Inside a removable boom arm, a power plug must be held square and central so that it finds its socket unseen when the arm is pushed on.

Datum: the plane where plug and socket meet, on the arm's axis, z toward the arm's free end. The arm is a thin metal tube, 110.4 mm square inside with 33 mm corner radii. The other half of the joint ends in a flat face at z = 0 and must not be touched. The plug's shell is 44 × 18 mm with 6 mm corners and runs from z = 0.3 to z = 30; its leads leave toward the free end. Its nose floats, so small errors are taken up there.

Allow 100 N of push or pull along z. Vibration, −10 to +40 °C. Yearly need: 80.

The job is position, with little load, so the part can be a shallow tray bonded into the tube. PA12, printed, gives thin walls without tooling.

The floor is 1.5 mm thick and starts at z = 0.5, so it stays clear of the face opposite. A rim 1 mm thick runs up to z = 12. It offers some 4,400 mm² for glue, so 100 N is hardly 0.02 MPa. The outside measures 110.0 mm, which leaves 0.2 mm a side for a gap-filling glue. A glue line of 0.08 mm a side would be too tight: printed PA12 strays by some 0.3 mm either way over this width, and a wide tray wouldn't enter the tube. The plug's floating nose takes up what the tray sits off centre. But with 0.4 mm of play in all, a rim only 11.5 mm long lets the tray lean by some 2.5°, and a small tray by more. So until the glue has set, the floor must be held against the square end of a block that fits the tube closely and is at least 110 mm long.

Round the plug stands a collar with a wall of about 1.9 mm, up to z = 14. It holds the shell over nearly half its length, where the floor alone would let it tilt. Its opening is 44.3 × 18.3 mm, for bonding. Two windows of 60 × 26 mm, above and below the collar, save mass.

The floor alone is too weak for the 100 N. All of it passes left and right of the collar, 50 N a side over a span of 30 mm, and the floor is only 38 mm wide between the windows. Alone it would bend by some 4 mm, at about 45 MPa where printed PA12 breaks near 48, and the plug would stand back from its socket. So the collar's two long walls run on to the rim at both ends, 1.85 mm thick and from the floor up to z = 14. With the floor they make a section of some 1,680 mm⁴. Even if the rim lets their ends turn freely, they bend by 50 × 30³ / (3 × 1,650 × 1,680) = 0.16 mm, at some 9 MPa. Shear adds about 0.05 mm, so the plug gives less than 0.3 mm.

The model, in CadQuery:

```python
"""Arm bulkhead."""

import cadquery as cq

SLIP = 0.2
GLUE_PLAY = 0.3
ARM = 112
ARM_R = 34
ARM_WALL = 0.8
BOOM_PLUG = (44, 18)
COLLAR_WALL = 2 - GLUE_PLAY / 2


def rounded_bar(w, h, r, low, high):
    return (
        cq.Workplane("XY")
        .workplane(offset=low)
        .rect(w, h)
        .extrude(high - low)
        .edges("|Z")
        .fillet(r)
    )


COUPLER, COUPLER_R = ARM - 2 * ARM_WALL - 2 * SLIP, ARM_R - ARM_WALL


def coupler_bore(low, high, play=SLIP):
    return rounded_bar(COUPLER + 2 * play, COUPLER + 2 * play, COUPLER_R + play, low, high)


def plug_bar(grow, low, high):
    return rounded_bar(BOOM_PLUG[0] + 2 * grow, BOOM_PLUG[1] + 2 * grow, 6 + grow, low, high)


# the collar's long walls run on to the rim
walls = (
    cq.Workplane("XY")
    .workplane(offset=1)
    .pushPoints([(0, k * (BOOM_PLUG[1] / 2 + 2 - COLLAR_WALL / 2)) for k in (1, -1)])
    .box(COUPLER - 1, COLLAR_WALL, 13, centered=(True, True, False))
)

bulkhead = (
    coupler_bore(0.5, 12, 0)  # leaves SLIP a side for a gap-filling glue
    .cut(coupler_bore(2, 13, -1))
    .union(plug_bar(2, 1, 14))
    .union(walls)
    .cut(plug_bar(GLUE_PLAY / 2, 0, 15))
)
for k in (1, -1):
    bulkhead = bulkhead.cut(rounded_bar(60, 26, 12, 0, 3).translate((0, k * 32, 0)))

result = bulkhead
```
